Above the camera of a mapping drone, a flight controller and two radios need a common platform. It rests on four M3 standoffs at 68 mm across and 76 mm along the aircraft, and their centre is the datum. The controller, 38 x 56 mm on a foam pad, sits on the datum; a radio of 18 x 40 mm sits 32 mm to each side. Together they weigh 70 g. Two leads up to 2.5 mm thick must drop to the camera bay just behind the controller, 16 mm either side of the centreline. The platform is lowered from above between two spar tubes, whose faces are 52 mm ahead of the datum and 45 mm behind it. Flight loads reach 2 g. Quantity: 600 a year.

The load is small, 70 g at 2 g or 1.4 N, so the platform is settled by room, wiring and radio. I use 2 mm polycarbonate, cut on a router, since a laser chars its edges. It insulates the electronics and lets radio through, which aluminium or carbon sheet would not. Under 1.4 N it sags about 0.1 mm.

The plate is 84 x 88 mm. Lengthwise it reaches 44 mm from the datum, so it passes the rear spar tube with 1 mm and the front one with 8 mm. The width carries both radios, whose outer edges lie 41 mm out.

Four 3.4 mm holes match the standoffs. Four 8 mm holes, at 32 x 72 mm, lie just clear of the controller's ends. The rear pair passes the leads. The front pair makes the plate symmetrical, so it can't be fitted the wrong way round.

The model, in FreeCAD:

```python
"""Avionics deck."""

import FreeCAD as App
import Part
from FreeCAD import Vector

M3_CLEAR = 3.4
SHEET = 2
BAY = (84, 88)
BAY_PITCH = (68, 76)
DECK_HOLES = (32, 72)


def around(middle, size):
    return middle - size / 2, middle + size / 2


def corners(pitch, x=0, y=0):
    return [(u, v) for v in around(y, pitch[1]) for u in around(x, pitch[0])]


holes = [(x, y, 8) for x, y in corners(DECK_HOLES)]

plate = Part.makeBox(BAY[0], BAY[1], SHEET, Vector(-BAY[0] / 2, -BAY[1] / 2, 0))
plate = plate.makeFillet(5, [e for e in plate.Edges if e.BoundBox.ZLength > SHEET / 2])

cutters = [Part.makeCylinder(M3_CLEAR / 2, SHEET + 2, Vector(x, y, -1)) for x, y in corners(BAY_PITCH)]
for x, y, d in holes:
    cutters.append(Part.makeCylinder(d / 2, SHEET + 2, Vector(x, y, -1)))
plate = plate.cut(cutters)

result = plate
Part.show(result)
```
